The sensor head of an indoor robot turns endlessly above a sloping cover. A shell under the head has to close the view and keep dust off the bearings.

Datum: the vertical turning axis, at the underside of the head's lid.

- Lid: 200 mm across and flat, but recessed inside radius 74. It has four M3 countersunk holes at radius 82, and the screws reach 7 mm below the datum.
- The cover leans 17 degrees. Its round hole, 167 mm wide, is centred on the perpendicular dropped to the cover from a point on the axis 15 mm above the datum. The hole's narrow edge begins 61 mm down that perpendicular.
- Keep at least 2 mm from the cover at every angle of the head, with an even gap to the eye.
- A fixed housing, 82 mm across, rises on the axis to 16 mm below the datum.
- Depth available: 100 mm.
- It carries only itself, and light knocks. 20 a year.

Any plane cuts a sphere in a circle. So a spherical shell, centred on the point on the axis that the perpendicular is dropped from, shows an even ring in a leaning hole, and turning doesn't change it.

The hole's edge lies √(83.5² + 61²) = 103.4 mm from that point. A sphere of radius 101 mm therefore leaves about 2.4 mm. At the lid it is 199.8 mm across, which meets the lid's edge.

The bottom is cut open to 90 mm, which clears the 82 mm housing by 4 mm all round. The shell then ends about 75 mm below the lid.

It carries no load, so 3 mm of printed PETG is enough. It is printed on its rim, which gives a flat joint, then filled, sanded and painted. Four lugs inside the rim, 12 mm wide and 10 mm high, hold the 4 mm holes for M3 heat-set inserts, so the screws go in from above through the lid.

The model, in build123d:

```python
"""Neck bowl. Its origin is the middle of its rim."""

from math import cos, hypot, radians, sin
from build123d import *

INSERT_HOLE, INSERT_DEPTH = 4, 8  # for an M3 heat-set insert


def around(radius, *angles):
    """Places on a circle, by their angle from the front."""
    return [(radius * sin(radians(a)), -radius * cos(radians(a))) for a in angles]


BOWL_R, BOWL_CENTRE_Z, BOWL_TOP, BOWL_MOUTH_R, BOWL_WALL = 101, 805, 790, 45, 3
BOWL_SCREWS = around(82, 45, 135, 225, 315)
DOWN = (Align.CENTER, Align.CENTER, Align.MAX)


def level(z, down=False):
    return Plane((0, 0, z), x_dir=(1, 0, 0), z_dir=(0, 0, -1 if down else 1))


def holes(plane, spots, d, depth):
    with Locations(plane), Locations(*spots):
        Cylinder(d / 2, depth, align=DOWN, mode=Mode.SUBTRACT)


centre, lug = BOWL_CENTRE_Z - BOWL_TOP, hypot(*BOWL_SCREWS[0]) - 6
with BuildPart() as lugs:
    with PolarLocations(lug, len(BOWL_SCREWS), 45):
        Box(BOWL_R - lug, 12, 10, align=(Align.MIN, Align.CENTER, Align.MAX))
with BuildPart() as room:
    with Locations((0, 0, centre)):
        Sphere(BOWL_R - BOWL_WALL)
    add(lugs.part, mode=Mode.SUBTRACT)
with BuildPart() as part:
    with Locations((0, 0, centre)):
        Sphere(BOWL_R)
    split(bisect_by=Plane.XY, keep=Keep.BOTTOM)
    add(room.part, mode=Mode.SUBTRACT)
    holes(level(0), [(0, 0)], 2 * BOWL_MOUTH_R, BOWL_R)
    holes(level(0), BOWL_SCREWS, INSERT_HOLE, INSERT_DEPTH)

result = part.part
```
